We need the bracket that carries a robot wrist's pivot under its air cylinder, 120 a year. Measure from the cylinder's lower face and the rod's axis. Two M5 threads in that face lie 16 before and behind the axis, and the 16 mm rod comes down between them. The pivot lies 71 below and 24 in front, across the machine. Its 10 mm pin runs in two flanged bushes, 14 outside and 9 long with 1 mm flanges, and a swinging block 19.8 wide hangs between them. The tool plate's back sweeps past 18 mm from the pivot, from in front to underneath. Cylinder and load together pull the pivot down with 1.2 kN.

The pin wants support on both sides of the swinging block, so this is a fork: 40 wide, with a gap of 22 for the block and the two bush flanges, which leaves cheeks of 9, the length of a bush. It is milled from 6061-T6 plate. The bush seats are reamed in line first and the gap is cut afterwards, so the two bores share one axis.

A bridge 10 thick joins the cheeks under the cylinder, with a 21.5 mm hole for the rod and the two M5 screws. Because the pivot hangs in front, the front screw takes most: 1,217 N × 46 mm about the rear edge puts about 1.4 kN on it, which an M5 holds easily.

Left square, the lower front corner would lie 18.4 mm from the pivot and touch the tool plate. An 11 mm radius takes it out of the way and still leaves 5 mm round the bush.

The part in CadQuery (millimetres):

```python
"""Wrist clevis.

The origin lies on the rod's axis in the cylinder's upper face, 92 above its lower face; x runs to the right, y to the rear, z up.
"""

import cadquery as cq

CLEARANCE = {3: 3.4, 4: 4.5, 5: 5.5, 6: 6.6, 8: 9, 10: 11, 14: 15.5}  # ISO 273
BARREL_L = 92
CLEVIS_W, CLEVIS_GAP, CLEVIS_Y, CLEVIS_BRIDGE, BRIDGE_HOLE, CHEEK_R = 40, 22, (-28, 22), 10, 21.5, 12
PIVOT_Y = -24
PIVOT_Z = -163
BUSH_D = 14
TOOL_FACE = -50

CLEVIS_BOLTS = [(0, -16), (0, 16)]

(near, far), bridge = CLEVIS_Y, -BARREL_L - CLEVIS_BRIDGE
slot_bottom = PIVOT_Z - 2 * CHEEK_R

part = (
    cq.Workplane("YZ")
    .polyline([
        (near, -BARREL_L),
        (PIVOT_Y - CHEEK_R - 2, PIVOT_Z - CHEEK_R),
        (PIVOT_Y + CHEEK_R + 4, PIVOT_Z - CHEEK_R),
        (far, bridge - 15),
        (far, -BARREL_L),
    ])
    .close()
    .extrude(CLEVIS_W / 2, both=True)
)
part = part.edges("|X and <Z").fillet(CHEEK_R - 1)
part = part.edges(cq.selectors.NearestToPointSelector((0, far, bridge - 15))).fillet(20)

slot = (
    cq.Workplane("XY")
    .box(CLEVIS_GAP, far - TOOL_FACE, bridge - slot_bottom, centered=(True, False, False))
    .translate((0, TOOL_FACE, slot_bottom))
)
bush_holes = (
    cq.Workplane("YZ")
    .center(PIVOT_Y, PIVOT_Z)
    .circle(BUSH_D / 2)
    .extrude(CLEVIS_W / 2, both=True)
)
bridge_holes = (
    cq.Workplane("XY", origin=(0, 0, -BARREL_L))
    .circle(BRIDGE_HOLE / 2)
    .pushPoints(CLEVIS_BOLTS)
    .circle(CLEARANCE[5] / 2)
    .extrude(-CLEVIS_BRIDGE)
)

result = part.cut(slot).cut(bush_holes).cut(bridge_holes)
```
